The last gear of a walking toy also has to let go when a child holds a leg. x is along its axis.
- Driven by a 10-tooth nylon pinion, module 0.5, shifted out by 0.3, at x 0.6 to 5.3. Centres 10.5 mm, reduction 3.2.
- Turns on the greased 5 mm sleeve of a nylon clutch disc, 10.4 mm across, whose back is at x 4.1.
- That disc has eight face teeth, 0.5 mm high, from radius 3.3 to 4.9, with flanks of 36 degrees. They point toward −x, and their roots are at x 3.11.
- A spring, 7 mm outside and 5.6 inside, presses the gear toward +x with 13.5 N from x 1.1.
- It must pass about 95 mN m, then ride over the clutch teeth. Friction between 0.12 and 0.28 moves that from 70 to 130 mN m.
- 100,000 a year.

Slipping means that the gear itself slides 0.5 mm along the sleeve, so its teeth must stay in mesh throughout. They run from x 1.1 to 3.9. Pushed back, they start at 0.6, just where the pinion does.

The clutch disc lies in a recess 11.4 mm across, which saves length on the shaft and leaves about 1.4 mm of rim under the 32 teeth. Eight matching face teeth stand on the recess floor. The web behind them is 1.5 mm thick and takes the spring.

At 130 mN m, the most that the clutch passes, the rim sees 130/8 = 16 N. With sharp corners at the root, the teeth would be 0.77 mm thick there, 1.15 mm below a load at their tip, which makes 6 × 16 × 1.15/(2.8 × 0.77²) = 66.5 MPa. Acetal yields at about 65 MPa, so the roots have a radius of 0.2 mm. The weakest section is then 0.79 mm thick at a lever of 1.02 mm: 6 × 16 × 1.02/(2.8 × 0.79²) = 56 MPa, which acetal carries. The pinion's tips stay 0.22 mm off the root circle, so they clear that radius. Acetal also runs well against the nylon pinion and clutch. One moulding forms both sets of teeth. The bore is 5.15 mm, free on the greased sleeve.

CAD program (build123d, mm):

```python
"""Crank gear. Its axis is Z here, which is the brief's x, from the same zero. Turns freely on the clutch's greased sleeve. The spring holds its face teeth in the clutch's, until a leg is held fast."""

import math
from build123d import *

def tan(degrees):
    return math.tan(math.radians(degrees))


def polar(centre, radius, degrees):
    return centre[0] + radius * math.cos(math.radians(degrees)), centre[1] + radius * math.sin(math.radians(degrees))


DRAFT = 1
PIN_DRAFT = 0.6
RUN = 0.15
MODULE = 0.5
PINION_TEETH = 10
WHEEL_TEETH = 32
SHIFT = 0.3
BACKLASH = 0.06
ROOT_R = 0.2  # with sharp roots, the teeth would yield at the clutch's highest torque
CRANK_GEAR_X = (1.1, 3.9)
CLUTCH_FACE = 2.6
CLUTCH_R = 5.2
CLUTCH_TEETH, CLUTCH_RISE, CLUTCH_TOOTH = 8, 0.5, (15.5, 6.2)  # half angles at root and tip, for flanks of 36 degrees
SLEEVE_D = 5


def turned(profile, at=(0, 0), axis="Z", ring=False):
    """A round solid from (radius, place along its axis) pairs. The axis is Z through the point at, or X or Y on the parting."""
    points = dict.fromkeys(profile if ring else [(0, profile[0][1]), *profile, (0, profile[-1][1])])
    solid = Solid.revolve(Face(Wire.make_polygon([(r, 0, z) for r, z in points])), 360, Axis.Z)
    return Pos(*at) * {"Z": Rot(0, 0, 37), "X": Rot(0, 90, 0), "Y": Rot(-90, 0, 0) * Rot(0, 0, 90)}[axis] * solid


def post(at, diameter, z0, z1, draft=PIN_DRAFT):
    """A round post of that diameter at z0, which widens toward z1 by the draft."""
    return turned([(diameter / 2, z0), (diameter / 2 + abs(z1 - z0) * tan(draft), z1)], at)


def half_tooth(teeth, shift, radius):
    """Half the angle, in radians, that an involute tooth of 20 degrees fills at that radius."""
    def involute(angle):
        return math.tan(angle) - angle

    pitch, pressure = MODULE * teeth / 2, math.radians(20)
    thick = MODULE * (math.pi / 2 + 2 * shift * math.tan(pressure)) - BACKLASH
    return thick / (2 * pitch) + involute(pressure) - involute(math.acos(min(pitch * math.cos(pressure) / radius, 1)))


def spur(teeth, z0, z1):
    """A spur gear with a tooth on +X. Pinions are shifted out, and wheels in."""
    shift = SHIFT if teeth == PINION_TEETH else -SHIFT
    pitch = MODULE * teeth / 2
    root, tip = pitch - MODULE * (1.35 - shift), pitch + MODULE * (shift + (0.9 if shift > 0 else 1.1))
    start = max(root, pitch * math.cos(math.radians(20)))
    edges = []
    for k in range(teeth):
        def spot(radius, side, tooth=k):
            return Vector(*polar((0, 0), radius, tooth * 360 / teeth + side * math.degrees(half_tooth(teeth, shift, radius))), z0)

        edges += [Edge.make_three_point_arc(*(spot(r, side) for r in (start, (start + tip) / 2, tip))) for side in (-1, 1)]
        edges += [Edge.make_line(spot(tip, -1), spot(tip, 1)), Edge.make_line(spot(root, 1), spot(root, -1, k + 1))]
        if start > root:
            edges += [Edge.make_line(spot(root, side), spot(start, side)) for side in (-1, 1)]
    return Solid.extrude(Face(Wire(edges)), (0, 0, z1 - z0))


def face_teeth(count, sections, base, top, turn=0):
    """Teeth that stand on a wheel's face, through sections of (radius, width at base, width at top)."""
    under = base - math.copysign(0.2, top - base)
    tooth = Solid.make_loft([Wire.make_polygon([(r, -a / 2, under), (r, a / 2, under), (r, a / 2, base), (r, b / 2, top), (r, -b / 2, top), (r, -a / 2, base)]) for r, a, b in sections], ruled=True)
    return [Rot(0, 0, turn + k * 360 / count) * tooth for k in range(count)]


def clutch_teeth(base, top, turn):
    return face_teeth(CLUTCH_TEETH, [(r, *(2 * r * tan(half) for half in CLUTCH_TOOTH)) for r in (3.3, 4.9)], base, top, turn)


back, face = CRANK_GEAR_X
with BuildPart() as gear:
    add(spur(WHEEL_TEETH, back, face))
    fillet(gear.edges().filter_by(Axis.Z).sort_by(SortBy.DISTANCE)[:2 * WHEEL_TEETH], ROOT_R)  # the innermost edges, two to a tooth, are the roots
    add(post((0, 0), 2 * CLUTCH_R + 1, CLUTCH_FACE, face, DRAFT), mode=Mode.SUBTRACT)
    add(clutch_teeth(CLUTCH_FACE, CLUTCH_FACE + CLUTCH_RISE, 0))
    Cylinder((SLEEVE_D + RUN) / 2, 10, mode=Mode.SUBTRACT)

result = gear.part
```
